The thumb presses a pipette's plunger through this cap, with 24 N in use and 50 N at worst, and a twisting thumb must not turn the volume knob beneath, which a click spring holds with about 17 N mm. Measured down from the end of the steel pivot that carries the load, the pivot is 1.9 mm across and 3.8 mm long with a 1 mm flat end; the knob's rim, 16.6 mm across, lies at 1 mm, its 12.2 mm bore has a floor at 5.8 mm, and two opposite lips, 5 mm wide and 11.1 mm apart, stand in the bore from 2.4 to 3.4 mm. A nut 5.8 mm across its corners reaches up to 4.5 mm; 100,000 caps a year are wiped with 70% ethanol.

The cap must push without turning, so it rests only on the pivot's small end. With friction of 0.2, a centred 50 N passes on 0.2 × 50 × 0.33 mm = 3 N mm, well under the 17 N mm that hold the knob. The price is pressure: 50 / 0.785 mm² = 64 MPa, which may dent the plastic and is to be tested.

A boss with a 2.02 mm bore runs 3.5 mm down the pivot. Its play lets the cap tip about 2°, which lowers the 15.4 mm rim by 0.26 mm. The rim stands 0.45 mm above the knob, so it does not rub. But a thumb 5 mm off centre presses the boss sideways on the pivot, with 24 × 5 / 3.5 = 34 N at each end, which passes on 2 × 0.2 × 34 × 0.95 mm = 13 N mm. With 2 N mm from the pivot's end that makes 15, only just under 17. At 50 N it makes 30, but the knob then sits on its end stop, where the 26 N beyond those in use add 0.2 × 26 × 3.3 mm = 17 N mm to the hold, 34 in all. Both margins are thin, so a twist off centre is to be tested too.

A thin skirt carries an 11.9 mm bead that snaps 0.4 mm under the knob's lips. At rest the bead is 0.45 mm below them, so they keep the cap on without braking it.

Acetal runs well on steel and is springy enough for the snap. It is injection moulded, with a roof of 1.6 mm, thinned to 1 mm over the pivot.

CAD program (OpenSCAD, mm):

```openscad
// Button cap. X runs up toward the thumb from the skirt's lower edge; the pivot's end is at x = 5.35.
// LENGTH, KNOB_TOP and the names in _X count from the pipette's lower end,
// STUD_TO and SPINDLE_LENGTH from the spindle's lower end, which is at HEX_X.

$fn = 96;

LENGTH = 230;
HEX_X = 166;
SPINDLE_LENGTH = 63;
STUD_TO = 59.2;
PIVOT_D = 1.9;
KNOB_TOP = 228;
FLOOR_X = 223.2;
LIP_X = 225.6;
CAP_FLOAT = 0.45;
CAP_X = FLOOR_X + CAP_FLOAT;

under = KNOB_TOP + CAP_FLOAT - CAP_X;
top = LENGTH - CAP_X;
bead = LIP_X - CAP_FLOAT - CAP_X;
boss = HEX_X + STUD_TO + 0.3 - CAP_X;
floor_x = HEX_X + SPINDLE_LENGTH - CAP_X;
bore = PIVOT_D / 2 + 0.06;

function flat(c) = [c[0], c[1]];
function unit(v) = v / norm(v);

// The arc of a radius that rounds corner b between its neighbours a and c.
function rounded(a, b, c, radius, steps = 16) =
    let (
        u = unit(a - b),
        w = unit(c - b),
        half = acos(u * w) / 2,
        centre = b + unit(u + w) * radius / sin(half),
        from = b + u * radius / tan(half) - centre,
        to = b + w * radius / tan(half) - centre,
        start = atan2(from[1], from[0]),
        turn = (atan2(to[1], to[0]) - start + 540) % 360 - 180
    )
    [for (i = [0 : steps])
        let (angle = start + turn * i / steps)
        centre + radius * [cos(angle), sin(angle)]];

// A flat outline through corners [u, v], or [u, v, radius] where they are rounded.
function outline(corners) =
    let (n = len(corners))
    [for (i = [0 : n - 1])
        let (c = corners[i])
        each len(c) == 3
            ? rounded(flat(corners[(i + n - 1) % n]), flat(c), flat(corners[(i + 1) % n]), c[2])
            : [c]];

// Revolves an outline of [x, radius] about X.
module turned(corners) {
    rotate([0, 90, 0])
        rotate_extrude()
            polygon([for (p = outline(corners)) [p[1], p[0]]]);
}

turned([
    [0, 4.5], [0, 5.4], [bead - 0.8, 5.95], [bead, 5.95], [bead, 5.38],
    [under, 5.38], [under, 7.7], [top - 0.4, 6.3, 2], [top, 2.5, 20], [top, 0],
    [floor_x, 0], [floor_x, bore], [boss, bore], [boss, 2],
    [top - 1.6, 2.05, 0.4], [top - 1.6, 4.44, 0.5]
]);
```
